Each of the torch's four jets needs a piece that takes gas from the manifold and holds the two bought discs that meter it: a mesh filter, 1.4 mm across and 0.2 mm thick, and in front of it an orifice disc, 1.9 mm across and 0.1 mm thick, with a 0.08 mm hole. Neither may shift or leak round its edge.

Datum: the manifold's front face. Behind it is a through hole, 2.6 mm in diameter and 2.5 mm long. In front, a steel mixing tube, 4 mm outside, is carried by this piece alone. Its socket is 2.8 mm across and 3 mm deep, and its end must stand 2 mm off the datum. The jets are 5.2 mm apart, centre to centre. Gas comes at 7 bar, 15 in proof. The igniter's current returns through here, so it must conduct. That makes 800,000 a year.

With 800,000 a year and discs this small, I want no extra piece to hold them, so the part's own rim does it. The tip has two stepped pockets, 1.45 and 1.95 mm across, and once filter and disc lie in them the 2.6 mm rim is rolled over the disc, leaving a 1.3 mm opening. Pockets of exactly the discs' size would give them no play to drop in, so each is 0.05 mm wider, and the disc is kept from shifting by the rolled rim. At 15 bar it holds 1.5 × π × 0.95² = 4.3 N. That calls for a brass which turns well and still takes a little cold forming, hence CW617N.

A root of 2.62 mm presses into the 2.6 mm hole, with gas sealant on it, since a dry press fit may leak butane beside the flames. It is 2.4 mm long, so it stays just inside the manifold. The tip, 2.82 mm, presses into the tube's socket. Between them a 4 mm collar, 2 mm long, stops both fits and sets the tube's height; it matches the tube's outside and leaves 1.2 mm to the next jet. A 1 mm bore feeds the filter.

The model, in CadQuery:

```python
"""Nipple, drawn with its rim already rolled.

z = 0 is the root's rear end and z points to the jet; the manifold's front face is at z = 2.4.
"""

import cadquery as cq

GRIP = 0.02
PLAY = 0.05  # lets the filter and the disc drop into their pockets
SOCKET_D = 2.6
FILTER_D = 1.4
FILTER_T = 0.2
DISC_D = 1.9
ORIFICE_T = 0.1
NIPPLE, NIPPLE_EDGE = dict(root=(SOCKET_D + GRIP, 2.4), collar=(4, 2), tip=(2.8 + GRIP, 2.2), rim=(2.6, 0.6)), 0.1
NIPPLE_IN = dict(bore=(1, 6.65), filter=(FILTER_D + PLAY, FILTER_T), disc=(DISC_D + PLAY, ORIFICE_T), lip=(1.3, 0.25))


def round_piece(steps):
    """A row of (diameter, length) steps, stacked up along z."""
    piece = cq.Workplane("XY")
    for d, length in steps.values():
        piece = piece.circle(d / 2).extrude(length).faces(">Z").workplane()
    return cq.Workplane(obj=piece.findSolid())


result = (
    round_piece(NIPPLE)
    .faces("<Z or >Z")
    .edges()
    .chamfer(NIPPLE_EDGE)
    .cut(round_piece(NIPPLE_IN))
)
```
